Each of four dummy antennas on a model satellite is a triangle of thin rods. This is the top member.

Datum: the lower face of an eye on the truss, on the eye's upright axis. The eye has an 8.3 mm hole and is 12 mm high, with an M4 set screw from the side at half height. The antenna is hooked in from above and must lift out again for transport.

From the eye the member runs outward, rising 16 degrees. A brace of 8 mm rod is welded to its underside 428 mm out from the eye's axis, and a strut 181 mm out. It should end just past the brace.

It carries only the antenna's own weight, and a second eye below holds the brace. Indoors, in view. Four a year.

Hooking into an eye suggests that the member's own end should be the pin, with no separate fitting. So it is one 8 mm aluminium rod with a single bend: an upright end, then the arm rising at 16 degrees.

The upright end is straight for 16 mm. That fills the 12 mm eye and keeps the bend 4 mm above it. The rod has 0.15 mm a side in the hole, and the set screw takes up the play.

The bend is 74 degrees at a 16 mm radius, twice the rod's diameter. The T4 temper takes it cold and still welds to brace and strut. The arm ends 437 mm out, 9 mm past the brace's centre line. Both ends have a 0.4 mm chamfer, which helps the pin into the eye.

The model, in CadQuery:

```python
"""Antenna rod."""

import math
import cadquery as cq


def tan(a):
    return math.tan(math.radians(a))


LEAD_IN = 0.4
ANTENNA_D, ANTENNA_REACH = 8, 437
MAIN_SLOPE = 16
ANTENNA_R = 16
PINTLE_L = 16
MAIN_KNEE = PINTLE_L + ANTENNA_R * tan((90 - MAIN_SLOPE) / 2)

slope = math.radians(MAIN_SLOPE)
bend_end = (ANTENNA_R * (1 - math.sin(slope)), PINTLE_L + ANTENNA_R * math.cos(slope))

path = (
    cq.Workplane("XZ")
    .moveTo(0, 0)
    .lineTo(0, PINTLE_L)
    .tangentArcPoint(bend_end, relative=False)
    .lineTo(ANTENNA_REACH, MAIN_KNEE + ANTENNA_REACH * tan(MAIN_SLOPE))
)

rod = (
    cq.Workplane("XY")
    .circle(ANTENNA_D / 2)
    .sweep(path)
    .faces("%PLANE")
    .edges()
    .chamfer(LEAD_IN)
)

result = rod
```
